Top layer of a cam switch: it closes the detent, stops the shaft and locks the box's cover. Datum: shaft axis, underside z = 0, angles from +x, anticlockwise seen from above.
- Below: a housing 34 x 68 mm, with 5.4 x 2 mm spigots at (12, 29.5) and (-12, -28.5). Tie screws pass through them; their 5.5 mm heads seat at z = 4.2.
- Shaft wheel: a two-armed bar, radius 11, each arm 36° wide, top at z = 2.5. At OFF the arms lie at 140° and 320°. They must stop 90° clockwise (ON) and 25° anticlockwise (release), at 2.5 N m.
- Cover's coupling: a 16.8 mm sleeve that comes down from above, with two 30° lugs of radius 11 from z = 3 to 6, in line with the bar.
- The coupling may lift out only near the release, never at ON or OFF.
- Cover's roof at z = 15. Two 7.5 mm screw bosses hang from it down to z = 3.5, at (15, -15) and (-13, 17).
- 50,000 a year.

Stops and interlock act at the same radius on the same shaft, so one hollow turret does both. The part is moulded in glass-filled flame-retardant polyamide.

The plate is 2.5 mm thick. On it stands a turret 27 mm across, with a cavity that lets the bar swing from 90 degrees one way to 25 the other. What remains are two posts of about 29 degrees. At 2.5 N m each takes 2.5 / (2 x 0.010) = 125 N on about 4.9 mm², or 26 MPa.

A 2.5 mm ledge closes the turret above the lugs with 1.4 mm to spare. Its hole is 17.7 mm across, so the lugs lap under it by about 2.1 mm. Two slots 37 degrees wide, centred on the release, let the 30 degree lugs out only from about 21.5 degrees back. At OFF most of each lug is still covered.

The mould's core forms the cavity and shuts off in the keyhole, so no slide is needed.

The model, in build123d:

```python
"""Head plate."""

from math import cos, radians, sin
from build123d import *

DRAFT = 0.5
PLAY = 0.2
CUT = Mode.SUBTRACT
BLOCK_Y = 68
RIB = 2
DECK_Z = 13
END_T = 2.5
CHAMBER_H = 13
DETENT_H = 12.5
LOWER_Z = DECK_Z + END_T
UPPER_Z = LOWER_Z + CHAMBER_H
DETENT_Z = UPPER_Z + CHAMBER_H
HEAD_Z = DETENT_Z + DETENT_H
CELL_X = 15
CORE = (2 * (CELL_X + RIB), BLOCK_Y, 2)
TIES = [(12, 29.5), (-12, -28.5)]
TIE_HOLE = 3.5
TIE_SEAT = 4.2
BOSS_D, SPIGOT_D, SPIGOT_H, HEAD_SPIGOT_H, SOCKET_ROOM = 8, 5.4, 5, 2, 0.3
THROW, RELEASE = 90, 25  # the cover is freed only RELEASE back from OFF, against the detent, where a padlock doesn't let the handle go
SLEEVE_D = 16.8
SLEEVE_Z = HEAD_Z + 3
KEYHOLE_ANGLE = 37
LUG_R = 11
LUG_T = 3
LEDGE_Z = SLEEVE_Z + LUG_T + 1.4 - HEAD_Z
CREST = 50  # from OFF; the contacts part at 43, once the springs have taken over from the hand
BAR_AT = 90 + CREST
STOP_ANGLE = 36


def drafted(z0, z1, size, at=((0, 0),), taper=DRAFT, mode=Mode.ADD):
    """Extrudes a circle (d), a rounded rectangle (l, w, r) or a sketch from z0 to z1, narrowing on its way."""
    with BuildPart() as prism:
        with BuildSketch(Plane.XY.offset(z0)):
            if isinstance(size, Sketch):
                add(size)
            elif isinstance(size, tuple):
                RectangleRounded(*size)
            else:
                Circle(size / 2)
        extrude(amount=z1 - z0)
        if taper:
            draft(prism.faces().filter_by(Plane.XY, reverse=True), Plane((0, 0, z0), z_dir=(0, 0, z1 - z0)), taper)
    with Locations(*at):
        add(prism.part, mode=mode)


def bore(z0, z1, size, at=((0, 0),)):
    """Cuts a hole or window with no draft."""
    drafted(z0, z1, size, at, 0, CUT)


def polar(radius, angle):
    return radius * cos(radians(angle)), radius * sin(radians(angle))


def wings(hub, radius, start, end):
    """A hub with two opposed sectors between two angles from the stop bar at OFF."""
    with BuildSketch() as plan:
        Circle(hub / 2)
        for turn in (BAR_AT, BAR_AT + 180):
            Polygon((0, 0), *[polar(2 * radius, turn + a) for a in (start, (start + end) / 2, end)], align=None)
        Circle(radius, mode=Mode.INTERSECT)
    return plan.sketch


def tie_posts(top, spigot, socket=SPIGOT_H):
    """Two posts that sleeve the tie screws: a socket below, a spigot above."""
    drafted(1, top, BOSS_D, TIES)
    if spigot:
        drafted(top, top + spigot, SPIGOT_D, TIES)
    drafted(0, socket + SOCKET_ROOM, SPIGOT_D + PLAY, TIES, mode=CUT)
    drafted(top + spigot, 0, TIE_HOLE, TIES, mode=CUT)


mouth, room = SLEEVE_D + 0.9, LUG_R + 0.5
with BuildPart() as plate:
    drafted(0, END_T, CORE)
    drafted(END_T, LEDGE_Z + END_T, 2 * (room + RIB))
    drafted(0, LEDGE_Z, wings(mouth + 0.4, room + 0.1, -THROW - STOP_ANGLE / 2, RELEASE + STOP_ANGLE / 2), mode=CUT)
    tie_posts(TIE_SEAT, 0, HEAD_SPIGOT_H)
    bore(LEDGE_Z, LEDGE_Z + END_T, wings(mouth, room, RELEASE - KEYHOLE_ANGLE / 2, RELEASE + KEYHOLE_ANGLE / 2))

result = plate.part
```
